A plastic gripping pad must turn by hand on a steel finger, stay where it is set, and never come off. You design the post that holds it. Datum: the finger's top face. The finger has a 5.0 mm hole, 12.7 deep and open below, with its mouth broken to 5.2, in a block 9.5 mm square. The pad is 6.1 thick, with a 5.6 mm bore and, from its top, a 6.4 mm counterbore 1.55 deep, at whose floor the bore's edge is broken to 6.0. The post may stand at most 0.1 mm above the pad. The grip pushes sideways with 58 N, at worst at the pad's top edge, and a tray of 0.6 kg hangs from two pads. Temperatures reach 80 °C. Post and finger are never separated in use. We need 2,000 a year.

Setting the pad by hand calls for steady friction, which a small O-ring gives. A groove 1.3 wide on a 4 mm root takes a 4 x 1 ring, and the pad's bore squeezes it by 20 per cent.

The post is turned from cold-drawn stainless 303. Its 5.5 mm neck leaves 0.1 mm in the pad's bore. A head 6.3 across and 1.5 high sinks into the counterbore, flush within 0.05 mm, and leaves the pad 0.1 mm of end play.

Below the shoulder the shank is 5.03 h7 for 5 mm, a press of up to 0.03. The rest is a 4.95 pilot, so the post stands straight before any force is needed.

The groove is the weakest section. With 58 N at the very top, 4.5 mm above its lower edge, it sees 261 / 6.28 = 42 MPa.

Pressing the post in loads the groove far more, since the push on the head passes through it. At the full 0.03 mm the shank bears on the finger's block with 200,000 x 0.03 / (2 x 5) x (1 - 5² / 9.5²) = 434 MPa. Oiled, at a friction of 0.12, it takes 434 x 78.5 x 0.12 = 4,090 N, which is 325 MPa on the groove's 12.6 mm². Soft 303 yields at about 240 MPa, so the bar must be cold-drawn, with a yield strength of at least 400 MPa, and the shank must be oiled.

The model, in CadQuery:

```python
"""Pad post. The shoulder that stops on the finger is z = 0."""

import cadquery as cq

PLAY = 0.05  # turned or reamed running fit
LEAD = 0.3  # lead-in chamfer
BLOCK_H = 12.7
POST_HOLE = 5
POST_HEAD_D = 6.3
POST_HEAD_H, POST_PRESS, POST_GRIP = 1.5, 0.03, 5  # pressed only under its shoulder; the rest is a pilot
PAD_H = 6.1
PAD_HOLE, PAD_PLAY = 5.6, 0.1
POST_H = PAD_H + PLAY
PAD_RING, PAD_CORD, PAD_GLAND, PAD_RING_Z = 4, 1, 1.3, 2.3  # an O-ring on the post, squeezed 20 per cent, keeps the pad where it is set


def turned(outline):
    """The solid that a list of (radius, z) sweeps about z."""
    return cq.Workplane("XZ").polyline(outline).close().revolve(360, (0, 0, 0), (0, 1, 0))


grip, pilot = (POST_HOLE + POST_PRESS) / 2, (POST_HOLE - PLAY) / 2
post = turned([(0, 0), (grip, 0), (grip, -POST_GRIP), (pilot, -POST_GRIP - LEAD), (pilot, -BLOCK_H), (0, -BLOCK_H)])
post = post.union(cq.Workplane("XY").circle((PAD_HOLE - PAD_PLAY) / 2).extrude(POST_H))
post = post.union(cq.Workplane("XY").workplane(offset=POST_H).circle(POST_HEAD_D / 2).extrude(-POST_HEAD_H))
post = post.faces("<Z or >Z").edges().chamfer(LEAD)

gland = (
    cq.Workplane("XY")
    .workplane(offset=PAD_RING_Z - PAD_GLAND / 2)
    .circle(PAD_RING / 2 + PAD_CORD)
    .circle(PAD_RING / 2)
    .extrude(PAD_GLAND)
)

result = post.cut(gland)
```
